To free a gate in a power cut, its owner turns a screw at the rear of the drive by hand. Distances are behind the worm wheel's middle. The cover has an M8 × 1.25 thread from 36 to 44 mm, then a 10 mm bore with an O-ring at 53.5 mm, and ends at 56 mm. A rod's end lies at 25.2 mm, inside a 12 mm bore that opens at 28 mm. After 0.8 mm of play, the screw must push that rod 6.7 mm forward against up to 1,030 N, and then stop. Each hand gives at most 50 N. The screw must not come out of the cover, and a small padlock must be able to block it. It stands in the rain; 4,000 a year.

I turn the screw from 11SMnPb30 bar and zinc-plate it. It needs 0.8 + 6.7 = 7.5 mm of travel, six turns of M8.

Its tip is at 26 mm. From there to 34.5 mm it carries an M5 thread for a washer and lock nut, which catch on the cover's inside and keep the screw in, yet pass into the 12 mm bore. The shank is 9.95 mm across and runs in the O-ring.

The 16 mm head starts at 63.5 mm and meets the cover after 7.5 mm, which is the stop. Until then 7.5 mm of shank is bare. A padlock with a 5 mm shackle there leaves 2.5 mm of travel, and so moves the rod only 1.7 mm.

A cross hole of 7.98 mm in the head holds an 8 × 70 mm bar by a press fit. Two hands give 50 × 0.07 = 3.5 N m. In the 6 mm relief behind the M8 thread that makes 83 MPa of shear.

The part in CadQuery (millimetres):

```python
"""Release knob. A screw with a cross bar: turned home, it pushes the rod forward, which frees the gate. A 30 mm padlock round its neck bars that"""

import cadquery as cq

PITCH = {4: 0.7, 5: 0.8, 8: 1.25}
LEAD_IN = 0.5
PLAY = 0.05  # off the shaft, in spigots and sliding seats
PIN_FIT = 0.02  # off the reamed hole of a pressed m6 pin
REAR_FLOOR = 36
REAR_NOSE = 56
KNOB_THREAD = 8
KNOB_NUT_L = 8
KNOB_TURNS = 6
KNOB_TRAVEL = KNOB_TURNS * PITCH[KNOB_THREAD]
KNOB_TIP, KNOB_TIP_THREAD, KNOB_COLLAR_D, KNOB_SHANK_D = 26, 5, 6.5, 10
KNOB_RELIEFS = (3.9, 1.5), (6, 2.5)  # diameter and length, behind each thread
KNOB_D, KNOB_T = 16, 12
HANDLE_D = 8
KNOB_SHANK = REAR_FLOOR + KNOB_NUT_L + KNOB_TRAVEL + 0.3
KNOB_HEAD = REAR_NOSE + KNOB_TRAVEL
HANDLE_AT = KNOB_HEAD + KNOB_T / 2


def turned(outline):
    """The solid of revolution about z of an outline of (radius, z)."""
    return cq.Workplane("XZ").polyline(outline).close().revolve(360, (0, 0, 0), (0, 1, 0))


def knob_outline():
    """From the tip back, as (radius, distance behind the worm wheel's middle)."""
    tip, collar, thread, shank, head = (d / 2 for d in (KNOB_TIP_THREAD, KNOB_COLLAR_D, KNOB_THREAD, KNOB_SHANK_D - PLAY, KNOB_D))
    (tip_neck, tip_length), (neck, length) = ((d / 2, w) for d, w in KNOB_RELIEFS)
    return [(tip - LEAD_IN, KNOB_TIP), (tip, KNOB_TIP + LEAD_IN), (tip, REAR_FLOOR - tip_length), (tip_neck, REAR_FLOOR - tip_length), (tip_neck, REAR_FLOOR),
            (collar, REAR_FLOOR), (thread, REAR_FLOOR + thread - collar), (thread, KNOB_SHANK - length), (neck, KNOB_SHANK - length), (neck, KNOB_SHANK),
            (shank - LEAD_IN, KNOB_SHANK), (shank, KNOB_SHANK + 2 * LEAD_IN), (shank, KNOB_HEAD),
            (head - LEAD_IN, KNOB_HEAD), (head, KNOB_HEAD + LEAD_IN), (head, KNOB_HEAD + KNOB_T - LEAD_IN), (head - LEAD_IN, KNOB_HEAD + KNOB_T)]


knob = turned([(0, KNOB_TIP), *knob_outline(), (0, KNOB_HEAD + KNOB_T)])
handle_hole = (
    cq.Workplane("XZ", origin=(0, 0, HANDLE_AT))
    .circle((HANDLE_D - PIN_FIT) / 2)
    .extrude(KNOB_D, both=True)
)

result = knob.cut(handle_hole)
```
